Stiffen the front wall of a tube rotator's drive housing where the rotor's shaft passes through. Heights are from the shaft's axis.

- Wall: soft steel, 1.5 mm, yield from 140 MPa, 174 mm wide. From 11 mm below the axis a 50 mm wide tab rises to 22 mm above. The part lies flat on its inside.
- M4 studs on the wall: at ±72 mm, 27 and 72 mm below; at ±15 mm, 44 mm below. The last two also hold a motor bracket behind the part.
- Bearing block behind: 40 mm across, four M4 threads on a 32 mm circle, at 45° to the vertical. Its front bearing lies flush; the 24 mm outer ring needs an end stop, the 15.8 mm inner ring turns.
- Cover hooks: 29 mm either side, down to 17 mm below the axis.
- Load: 25 N on a tube cap 160 mm out, plus 0.7 N m of rotor weight: 4.7 N m.
- Whole machine: 5 kg at most; 3,000 a year.

The wall's tab alone would see 4.7 N m / (50 x 1.5² / 6) = 250 MPa, and soft sheet may yield at 140. So a flat 4 mm plate of 5052 aluminium backs it, laser-cut and countersunk. Through the lower block screws, with their countersinks taken out, it sees 4.7 N m / ((50 - 2 x 9.4) x 4² / 6) = 57 MPa. Steel of that thickness would add about 0.23 kg.

The plate is a 50 mm tab on a 160 mm wide foot, which leads the load to studs 144 mm apart, near the housing's corners. The foot's top edge, 19 mm below the shaft, passes 2 mm under the cover's hooks. The inner corners have 5 mm radii to spread the stress.

The 20 mm bore leaves a 2 mm ledge over the bearing's outer ring and clears the inner one. The block's screws sink into the front face, so the plate lies flat on the wall. Stud holes of 4.8 mm allow for the studs' spacing.

CAD program (build123d, mm):

```python
"""Drive plate."""

from build123d import *

TAB_W = 50
TAB_TOP = 22
BACKING_T, BACKING_W, BACKING_FLOOR, BACKING_TOP = 4, 160, -80, -19  # the drive plate leads the rotor's moment to the housing's corners
PLATE_STUDS, BRACKET_STUDS = [(y, z) for y in (-72, 72) for z in (-27, -72)], [(-15, -44), (15, -44)]
BLOCK_BORE = 20
BLOCK_PCD = 32
BLOCK_SINK = 9.4
BLOCK_SCREWS = [(p.position.X, p.position.Y) for p in PolarLocations(BLOCK_PCD / 2, 4, 45)]
FLIP = Rot(180, 0, 0)

with BuildPart() as plate:
    with BuildSketch() as outline:
        with Locations((0, BACKING_FLOOR)):
            Rectangle(BACKING_W, BACKING_TOP - BACKING_FLOOR, align=(Align.CENTER, Align.MIN))
            Rectangle(TAB_W, TAB_TOP - BACKING_FLOOR, align=(Align.CENTER, Align.MIN))
        fillet(outline.vertices(), 5)
        Circle(BLOCK_BORE / 2, mode=Mode.SUBTRACT)
        with Locations(*PLATE_STUDS, *BRACKET_STUDS):
            Circle(4.8 / 2, mode=Mode.SUBTRACT)
    extrude(amount=BACKING_T)
    with Locations(*[Pos(place) * FLIP for place in BLOCK_SCREWS]):
        CounterSinkHole(4.5 / 2, BLOCK_SINK / 2, BACKING_T, 90)

result = plate.part
```
